An optical module is shipped and stored with its fibre port closed; a technician pulls the closure out by hand just before connecting the cable. In mm, x runs inwards from the nose's front face.

1. Port opening in the nose: 13.0×8.1, in a face 14.3 wide that reaches 4.95 above the port's centre and 5.3 below it.
2. Inside, a plug bore starts at x 4.4 with a funnel 10.7×6.8, and is 9.6×5.0 from x 5.5.
3. Two sprung catches, 2.5 high, stand 8.6 apart, with their backs at x 1.4. They may help to hold the closure.
4. The fibre face is at x 9.4 and must not be touched. Two guide pins, 0.7 thick at y ±2.3, stand out from it to x 7.2. Bore, catches, fibre face and pins are bonded in together, up to 0.25 further in or out than given here.
5. Outside, a pull grip leaves a way 14.6 wide.
6. Reusable, no tools, 200,000 a year.

EPDM rubber grips by its own squeeze and can't scratch the port, so the closure is one moulding, parted through its middle.

The stub is 5.3 mm high in a 5.0 mm bore and grips by friction. It is 8.5 mm wide, so it passes between the catches. A swell of 0.4 mm on each side then sits behind them and gives a light snap.

It ends at x 8.7, which is 0.7 mm short of the fibre face, or 0.45 mm where the port sits furthest out. A hollow of 6 x 2.6 mm from that end clears the guide pins, which reach 2.65 mm from the centre.

A 14.0 x 9.0 x 2.9 mm cap stops the stub. It overlaps the opening by 0.5 mm at each side, and by 0.45 mm above and below. Moulded rubber of this size varies by about 0.2 mm either way. A cap meant to be 8.2 mm high would overlap by only 0.05 mm above and below, and one that came out at 8.0 mm would leave slits of 0.05 mm for dust. The 9.0 mm cap still overlaps by 0.35 mm at its smallest, and at its largest it reaches 4.6 mm from the port's centre, within the nose's face.

The handle reaches 11.8 mm out and is 9.8 mm wide, well inside the pull grip. Its middle is a thin web with a shallow 7 mm dish on each face for thumb and finger.

CAD program (FreeCAD, mm):

```python
"""Dust plug."""

import FreeCAD as App
import Part
from FreeCAD import Vector

NOSE_X = -15.9
PLAY = 0.1
PORT_X = -6.5
MPO_H = 5.0
CATCH_X = -8.0
CATCH_GAP = 8.6
LATCH_H = 2.5
CAP_W, CAP_H, CAP_T, HANDLE_W, HANDLE_H, HANDLE_L, HANDLE_T, WEB_T, DISH_D = 14.0, 9.0, 2.9, 9.8, 4.8, 11.8, 1.3, 1.8, 7.0


def edges_along(shape, axis):
    """The straight edges of a box that run along an axis."""
    return [e for e in shape.Edges if abs(e.tangentAt(e.FirstParameter).dot(axis)) > 0.99]


def end_edges(shape, pick):
    """The edges of the end face at the lowest (min) or highest (max) x."""
    return pick(shape.Faces, key=lambda f: f.CenterOfMass.x).Edges


def section(x, w, h, r, length):
    """A bar along X from x, with its long edges rounded."""
    bar = Part.makeBox(length, w, h, Vector(x, -w / 2, -h / 2))
    return bar.makeFillet(r, edges_along(bar, Vector(1, 0, 0)))


stub, catch, flank = PORT_X - NOSE_X - 0.7, PORT_X - NOSE_X + CATCH_X, (CATCH_GAP - PLAY) / 2
middle, length = (HANDLE_T - HANDLE_L - CAP_T) / 2, HANDLE_L - HANDLE_T - CAP_T

# handle, with a web between two pockets and a dish in each side of the web
handle = Part.makeBox(HANDLE_L - 1, HANDLE_W, HANDLE_H, Vector(-HANDLE_L, -HANDLE_W / 2, -HANDLE_H / 2))
handle = handle.makeFillet(0.3, end_edges(handle, min))
pocket = Part.makeBox(length, 2 * HANDLE_W, 4, Vector(middle - length / 2, -HANDLE_W, WEB_T / 2))
pocket = pocket.makeFillet(1.3, edges_along(pocket, Vector(0, 1, 0)))
dish = Part.makeCylinder(DISH_D / 2, 2, Vector(middle, 0, WEB_T / 2 - 0.3))
recess = pocket.fuse(dish)
handle = handle.cut(recess).cut(recess.mirror(Vector(0, 0, 0), Vector(0, 0, 1)))

cap = section(-CAP_T, CAP_W, CAP_H, 0.5, CAP_T)
cap = cap.makeFillet(0.3, end_edges(cap, min))

# hollow stub, tight in the sleeve and clear of the pins, with a swell behind each catch
plug = section(0, 2 * flank, MPO_H + 0.3, 0.6, stub)
plug = plug.makeChamfer(0.4, end_edges(plug, max))
half = [(catch, flank), (catch + 0.4, flank + 0.4), (catch + 1.4, flank + 0.4), (catch + 2.6, flank)]
outline = [Vector(x, y, -LATCH_H / 2) for x, y in [(x, -y) for x, y in half] + half[::-1]]
swell = Part.Face(Part.makePolygon(outline + outline[:1])).extrude(Vector(0, 0, LATCH_H))
hollow = section(stub - 6, 6, 2.6, 0.5, 6)

result = handle.multiFuse([cap, plug, swell]).cut(hollow).removeSplitter()
Part.show(result)
```
